Two lamps of a submersible camera, 29 mm across and about 20 g each, tilt with an 8 mm shaft in a dry tube of 127 mm bore, and one bracket has to hold them, in 200 cameras a year. From the shaft's axis, the lamps' backs lie 35 mm forward with their centres 3 mm below and 27 mm above, each with a 6 mm stem, 8 mm long, and with 1.2 mm leads that leave the back 6 mm from the stem's middle on the side away from the other lamp. Along the shaft there are 16.2 mm between a spool and a circlip, each lamp's two leads sit off the stem's middle toward the spool, by 2 mm on the lower lamp and 1 mm on the upper, the shaft's flat for a set screw faces 142 degrees up and round from the lamps' sight, the lamps give off up to 5.7 W, and the bracket must also take M3 screws for a temperature sensor, a lead clip and a plug socket.

The bracket must place the lamps and lead their heat away, so it is milled from solid 6061. A 16 mm thickness fills the space on the shaft with 0.2 mm of play, and the circlip keeps it from sliding off even if the set screw loosens. It could then still turn on the shaft, so the lamps' aim rests on that screw.

A 22 mm hub takes the shaft and an M4 set screw square to its flat. A web runs forward to an upright plate, 9 mm thick, that both lamps sit against. Blends of 5.5 mm join them.

The stems drop into 6 mm sockets and are held by M3 screws from the spool's side, set before the bracket goes onto the shaft. The plate would cover the leads' exits, so a 5 mm slot is cut in from each end and the wires are laid in sideways.

Three M3 threads, 7 mm deep, lie on the same face for sensor, clip and socket. The bracket is thus fitted out from one side on the bench. Black anodising keeps stray light down.

CAD program (CadQuery, mm):

```python
"""Lamp carrier. z runs along the shaft's axis toward the spool, from the middle of the thickness; x is the lamps' sight, y is up."""

import math
import cadquery as cq

WIPER_LAG = 38  # degrees by which the shaft's flat falls short of facing straight back
PITCH = {2: 0.4, 2.5: 0.45, 3: 0.5, 4: 0.7, 5: 0.8}  # ISO metric coarse
LEAD_IN = 0.5
ARM_BORE, SET_SCREW_ANGLE = 8, 180 - WIPER_LAG
ARM_CORNER_R, ARM_BLEND_R = 1.5, 5.5
LAMP_OUT = 35
LAMP_UPS = (-3, 27)
LAMP_STEM_D = 6
LAMP_STEM_L = 8
CARRIER_T, CARRIER_HUB_D, CARRIER_PLATE, CARRIER_UPS, CARRIER_WEB = 16, 22, 9, (-14, 38), (-4, 19)
CARRIER_SLOT_W, CARRIER_SLOT_DEPTH, CARRIER_SLOTS_Z = 5, 6.5, (2, 1)  # the lamps' leads are laid in from the ends
THERMISTOR_AT, CARRIER_CLIP_AT, CARRIER_SOCKET_AT, CARRIER_THREAD = (30.5, 5), (22, 0), (23.5, 14), 7


def polar(radius, angle):
    return radius * math.cos(math.radians(angle)), radius * math.sin(math.radians(angle))


def tapped(body, m, depth):
    """A blind thread down from the workplane, drilled three pitches deeper."""
    return body.cboreHole(m - PITCH[m], m, depth, depth + 3 * PITCH[m])


def set_screw_plane():
    return cq.Plane(origin=(0, 0, 0), xDir=(0, 0, 1), normal=(*polar(1, SET_SCREW_ANGLE), 0))


def carrier_body():
    """A round hub and the web that it carries: the plate's end corners are convex, the others blend."""
    back, (low, high), (under, over) = LAMP_OUT - CARRIER_PLATE, CARRIER_UPS, CARRIER_WEB
    web = [(0, under), (back, under), (back, low), (LAMP_OUT, low), (LAMP_OUT, high), (back, high), (back, over), (0, -under)]
    base = cq.Workplane("XY", origin=(0, 0, -CARRIER_T / 2))
    blends = cq.selectors.BoxSelector((0, under - 1, -1), (back + 1, over + 1, 1))
    return (
        base.circle(CARRIER_HUB_D / 2)
        .extrude(CARRIER_T)
        .union(base.polyline(web).close().extrude(CARRIER_T))
        .edges("|Z and (>Y or <Y)")
        .fillet(ARM_CORNER_R)
        .edges(blends)
        .fillet(ARM_BLEND_R)
    )


LAMP_SOCKET_L, LAMP_SET_OUT = LAMP_STEM_L + 1.5, LAMP_OUT - CARRIER_PLATE / 2
CARRIER_SLOTS = [(LAMP_SET_OUT, end + side * CARRIER_SLOT_DEPTH / 2, z) for end, side, z in zip(CARRIER_UPS, (1, -1), CARRIER_SLOTS_Z)]
CARRIER_HOLES = [THERMISTOR_AT, CARRIER_CLIP_AT, CARRIER_SOCKET_AT]

set_screw = cq.Workplane(set_screw_plane()).circle(4 / 2).extrude(CARRIER_HUB_D)
slots = cq.Workplane("XY").pushPoints(CARRIER_SLOTS).box(CARRIER_PLATE + 2, CARRIER_SLOT_DEPTH, CARRIER_SLOT_W)

carrier = (
    carrier_body()
    .copyWorkplane(cq.Workplane("XY", origin=(0, 0, CARRIER_T / 2)))
    .cskHole(ARM_BORE, ARM_BORE + 2 * LEAD_IN, 90)
    .cut(set_screw)
    .copyWorkplane(cq.Workplane("YZ", origin=(LAMP_OUT, 0, 0)))
    .pushPoints([(up, 0) for up in LAMP_UPS])
    .cskHole(LAMP_STEM_D, LAMP_STEM_D + 2 * LEAD_IN, 90, depth=LAMP_SOCKET_L)
    .cut(slots)
    .copyWorkplane(cq.Workplane("XY", origin=(0, 0, CARRIER_T / 2)))
    .pushPoints([(LAMP_SET_OUT, up) for up in LAMP_UPS])
    .hole(3, CARRIER_T / 2)
)

result = tapped(carrier.pushPoints(CARRIER_HOLES), 3, CARRIER_THREAD)
```
